- Joins a pump's PTFE head to a tube coupling, and carries acid at 0.3 MPa and up to 100 °C. No metal or rubber may touch the liquid.
- Datum: the port's spot face, outward positive.
- Port: Rp3/4 thread to −16 mm, 24.5 mm bore to −19 mm, 23 mm bore to −25 mm, then a 19 mm passage.
- The pump's end plates rise up to 9 mm above the spot face, 120 mm to either side. A spanner must swing over them.
- Outer end, at +35 mm: takes a sleeve with a 27.15 mm tail that narrows at 45° to 20 mm over its last 3.6 mm; the tail reaches 8.5 mm in.
- A union nut, M36 × 2, draws the sleeve in and must stop on a face at +19 mm.
- 400 a year.

With rubber ruled out, the body has to seal by its own fit. PFA stands the acids, and at this number it is turned from rod with the hexagon milled.

A taper thread alone would leave liquid standing in its turns. A plain nose therefore runs ahead of it, 23.3 mm across in the 23 mm bore, and seals by 0.3 mm of interference. The R3/4 thread, on PTFE tape, wedges the body fast and seals a second time.

The hexagon, 36 mm across flats, starts at 12 mm, so a spanner clears the end plates by 3 mm. Its outer face at 19 mm is the nut's stop. A 3 mm relief lets the M36 thread run out before it.

The outer end has a 27 mm socket, 5 mm deep, that grips the sleeve's tail by 0.15 mm. A 45° cone below it leads to the 19 mm bore and takes the sleeve's thrust. The bore matches the head's passage.

CAD program (CadQuery, mm):

```python
"""Fitting body. Its nose seals radially in the head's socket; the taper thread, on PTFE tape, wedges it fast and seals a second time."""

import math

import cadquery as cq

R34 = (26.44, 1.814)
UNION_THREAD = (36, 2)
EDGE = 0.5
LEAD = 1.2
HEX_FROM, HEX_TO, HEX_AF, HEX_D = 12, 19, 36, 40
PASSAGE_D = 19
PORT_DEPTH = 25
NOSE_D = 23
PIPE_FROM, PIPE_GAUGE, PIPE_TO, PIPE_TAPER = -14, -4.5, 2, 1 / 16
FITTING_END, SOCKET_D, SOCKET_L = 35, 27, 5
NOSE_PRESS = 0.3
UNION_RELIEF = HEX_TO + 1.5 * UNION_THREAD[1]
PIPE_SMALL_D, PIPE_NECK_D = (R34[0] + (z - PIPE_GAUGE) * PIPE_TAPER for z in (PIPE_FROM, PIPE_TO))


def root(thread):
    """The diameter of a thread's relief."""
    return thread[0] - 1.4 * thread[1]


def turned(*points):
    """A solid turned about Z from its (diameter, height) points, closed along the axis."""
    profile = [(0, points[0][1]), *((d / 2, z) for d, z in points), (0, points[-1][1])]
    return cq.Workplane("XZ").polyline(profile).close().revolve(360, (0, 0, 0), (0, 1, 0))


floor = FITTING_END - SOCKET_L
nose_d = NOSE_D + NOSE_PRESS

hexagon = (
    cq.Workplane("XY", origin=(0, 0, HEX_FROM))
    .polygon(6, HEX_AF / math.cos(math.pi / 6))
    .extrude(HEX_TO - HEX_FROM)
    .intersect(cq.Workplane("XY", origin=(0, 0, HEX_FROM)).circle(HEX_D / 2).extrude(HEX_TO - HEX_FROM))
)

outside = turned(
    (nose_d - 2 * EDGE, -PORT_DEPTH),
    (nose_d, -PORT_DEPTH + EDGE),
    (nose_d, PIPE_FROM - LEAD),
    (PIPE_SMALL_D, PIPE_FROM),
    (PIPE_NECK_D, PIPE_TO),
    (PIPE_NECK_D, HEX_TO),
    (root(UNION_THREAD), HEX_TO),
    (root(UNION_THREAD), UNION_RELIEF),
    (UNION_THREAD[0], UNION_RELIEF),
    (UNION_THREAD[0], FITTING_END - LEAD),
    (UNION_THREAD[0] - 2 * LEAD, FITTING_END),
)

bore = turned(
    (PASSAGE_D, -PORT_DEPTH),
    (PASSAGE_D, floor - (SOCKET_D - PASSAGE_D) / 2),
    (SOCKET_D, floor),
    (SOCKET_D, FITTING_END),
)

result = outside.union(hexagon).cut(bore)
```
